- Closes the rear of a small dial scale's case and carries the bracket on which the pan's guide levers hinge.
- Datum: top of the base, the case's centre line, and the wall's outer rear face.
- Base: flat on top; the wall stands on it and is joined to it.
- Roof piece: its rear lip overlaps the wall's outer face from 118 mm up. Its side flanges reach down to 120 mm, in the same planes as the wall's sides.
- Side covers: flat sheets whose inner faces are 81 mm apart.
- Hinge bracket: lies against the inner face, with M3 threads 22 mm either side of centre, at heights of 17 and 109 mm. Screws come from behind.
- Load: up to 7 N forwards at one pair of screws and backwards at the other, with a 1 kg parcel on the pan's edge.
- Indoors, on a counter; visible from behind.
- 20,000 a year.

The wall has to stay flat under a push at one height and a pull at the other, and it must meet four neighbours. Low-carbon steel sheet, 0.76 mm thick, does this once its edges are turned. It is pierced and flanged in a progressive die, the foot is bent on a brake, and it is painted after welding.

Side flanges 5 mm deep stiffen it and give the covers a face at 81 mm. They end at 119 mm, 1 mm below the roof's flanges, and start 2.5 mm above the base, clear of the foot's bend. The foot turns forward about 11 mm, for spot welds to the base. The top runs up to 126 mm, which gives 8 mm of overlap under the roof's lip, also for spot welds.

Four plain 3.4 mm holes pass the M3 screws, since the threads are in the bracket.

CAD program (CadQuery, mm):

```python
"""Back wall. A piece of its own, since a U as deep as the housing would close round the punch.
The origin is on the case's centre line, 9 mm below the top of the base and 52 mm in front of the wall's outer face; y runs to the rear."""

import cadquery as cq

M3_CLEAR = 3.4
PLINTH_H = 9
CASE_T = 0.76
CASE_W = 81
TOP_Z = 140
REAR_Y = 52
EDGE_R = 1
FOOT_L, WALL_FLANGE, TOP_FLANGE, REAR_LIP, REAR_LAP = 11, 5, 11, 13, 8
UPPER_Z = 118
LOWER_Z = 26
HINGE_SCREW_PITCH = 44

HINGE_SCREWS = [(side * HINGE_SCREW_PITCH / 2, z) for side in (-1, 1) for z in (LOWER_Z, UPPER_Z)]
BAND_W, FLANGE_RELIEF = CASE_W - 2 * (EDGE_R + CASE_T), 1
FLANGE_FOOT = PLINTH_H + 2 * CASE_T + FLANGE_RELIEF

t = CASE_T
low, high = FLANGE_FOOT, TOP_Z - TOP_FLANGE - FLANGE_RELIEF
foot_l = FOOT_L + t / 2
band_h = TOP_Z - REAR_LIP + REAR_LAP - PLINTH_H

# Band with the foot folded forward
band = (
    cq.Workplane("XY", origin=(0, REAR_Y - foot_l, PLINTH_H))
    .box(BAND_W, foot_l, band_h, centered=(True, False, False))
    .edges("|X and >Y and <Z")
    .fillet(2 * t)
)
band_inside = (
    cq.Workplane("XY", origin=(0, REAR_Y - foot_l, PLINTH_H + t))
    .box(BAND_W, foot_l - t, band_h - t, centered=(True, False, False))
    .edges("|X and >Y and <Z")
    .fillet(t)
)

# U with the side flanges
channel = (
    cq.Workplane("XY", origin=(0, REAR_Y - WALL_FLANGE, low))
    .box(CASE_W, WALL_FLANGE, high - low, centered=(True, False, False))
    .edges("|Z and >Y")
    .fillet(EDGE_R + t)
)
channel_inside = (
    cq.Workplane("XY", origin=(0, REAR_Y - WALL_FLANGE, low))
    .box(CASE_W - 2 * t, WALL_FLANGE - t, high - low, centered=(True, False, False))
    .edges("|Z and >Y")
    .fillet(EDGE_R)
)

wall = band.cut(band_inside).union(channel.cut(channel_inside))

# Round the tips of the flanges and the foot
wall = (
    wall.edges("|X or (|Z and <Y)")
    .filter(lambda e: abs(e.Length() - t) < 0.01)
    .fillet(1.5)
)

# Hinge screws
screw_holes = (
    cq.Workplane("XZ", origin=(0, REAR_Y, 0))
    .pushPoints(HINGE_SCREWS)
    .circle(M3_CLEAR / 2)
    .extrude(t)
)

result = wall.cut(screw_holes)
```
